This part closes the top of a bench key cutter's head, over a mains motor and a belt drive. Datum: x = 0 on the head's middle, y = 0 on the tool line, z = 0 on the shoulder where the part sits.

- The head's rim is 13 mm high and 121 mm wide, from y = −30.5 to 168.5. Its front right corner (x above 16.5, y below 33.5) is missing, to leave hand room at a knob. A 1.4 mm shoulder runs round it.
- Each side of the rim has an M4 thread at y = 64, z = 7. A steel sleeve, 6 mm in diameter and 4 mm long, stands on the rim there under the screw's head.
- Inside, a spindle nut reaches z = 58 at (−24, 0). A 58 mm pulley reaches z = 52 at (0, 102) and can shift 3 mm backward.
- A lever swings past at x = 82.
- Warm, dry air and metal chips; 1,500 a year.

The part encloses a mains motor, so I choose flame-retardant ABS. At 1,500 a year an injection mould pays, and one moulding can follow the notched rim.

The wall is 3 mm, with 3° of draft on the sides. The roof is 63 mm high outside and 60 mm inside, which leaves 2 mm over the spindle nut. Behind the motor pulley's middle it slopes down at 13°, still clear of the pulley.

A band 15 mm high runs round the lower edge. It is 3.4 mm thick and stands about half a millimetre clear of the rim, so the cover slips on without forcing.

The two side holes are 6.2 mm, to pass the 6 mm sleeves. Each sleeve ends about 0.1 mm outside the cover's face, so the screw tightens on steel and does not squeeze the plastic. I drill these holes after moulding, which saves side cores in the mould.

The part in CadQuery (millimetres):

```python
"""Cover."""

import cadquery as cq

TOOL_Y = 86
COLUMN_Y = 258
HEAD_W = 128
HEAD_FRONT = -34
HEAD_R = 14
HEAD_DRAFT = 1
HEAD_BACK = COLUMN_Y - TOOL_Y
NOTCH_X = 20
NOTCH_Y = 30
COVER_H = 63
COVER_WALL = 3
COVER_R = 10
COVER_SLOPE = 13
COVER_KNEE = 112
BAND_H = 15
COVER_SCREW_Y, COVER_SCREW_Z, COVER_IN, BAND_OUT = 64, 7, 0.5, 0.5
SPIGOT_IN = 3.5  # the rim is milled to fit the cover
COVER_SLEEVE_D = 6


def head_plan(grow):
    """The head's outline at its foot, grown all round."""
    half, front, back = HEAD_W / 2 + grow, HEAD_FRONT - grow, HEAD_BACK + grow
    notch_x, notch_y = NOTCH_X + grow, NOTCH_Y - grow
    r, inside = HEAD_R + grow, 8 - grow
    return (
        cq.Workplane("XY")
        .moveTo(-half + r, front)
        .lineTo(notch_x - r, front)
        .tangentArcPoint((notch_x, front + r), relative=False)
        .lineTo(notch_x, notch_y - inside)
        .tangentArcPoint((notch_x + inside, notch_y), relative=False)
        .lineTo(half - r, notch_y)
        .tangentArcPoint((half, notch_y + r), relative=False)
        .lineTo(half, back - r)
        .tangentArcPoint((half - r, back), relative=False)
        .lineTo(-half + r, back)
        .tangentArcPoint((-half, back - r), relative=False)
        .lineTo(-half, front + r)
        .tangentArcPoint((-half + r, front), relative=False)
        .close()
    )


def cover_form(inset):
    above_slope = (
        cq.Workplane("XY", origin=(0, COVER_KNEE, COVER_H))
        .transformed(rotate=(-COVER_SLOPE, 0, 0))
        .workplane(offset=-inset)
        .rect(2 * HEAD_W, 2 * HEAD_W)
        .extrude(COVER_H)
    )
    form = head_plan(-COVER_IN - inset).extrude(COVER_H - inset, taper=3).cut(above_slope)
    form = form.edges("|X").edges(">Z").edges(">Y").fillet(60 - inset)
    form = (
        form.faces()
        .filter(lambda f: f.normalAt().z > 0.9)
        .edges()
        .filter(lambda e: abs(e.Center().y - COVER_KNEE) > 10 or abs(e.Center().x) > 10)
        .fillet(COVER_R - inset)
    )
    if inset:
        band = head_plan(0.6 - SPIGOT_IN).extrude(BAND_H, taper=HEAD_DRAFT)
    else:
        band = head_plan(BAND_OUT).extrude(BAND_H, taper=HEAD_DRAFT).faces(">Z").edges().fillet(1.2)
    return form.union(band)


sleeve_holes = (
    cq.Workplane("YZ", origin=(0, COVER_SCREW_Y, COVER_SCREW_Z))
    .circle((COVER_SLEEVE_D + 0.2) / 2)
    .extrude(HEAD_W, both=True)
)

result = cover_form(0).cut(cover_form(COVER_WALL)).cut(sleeve_holes)
```
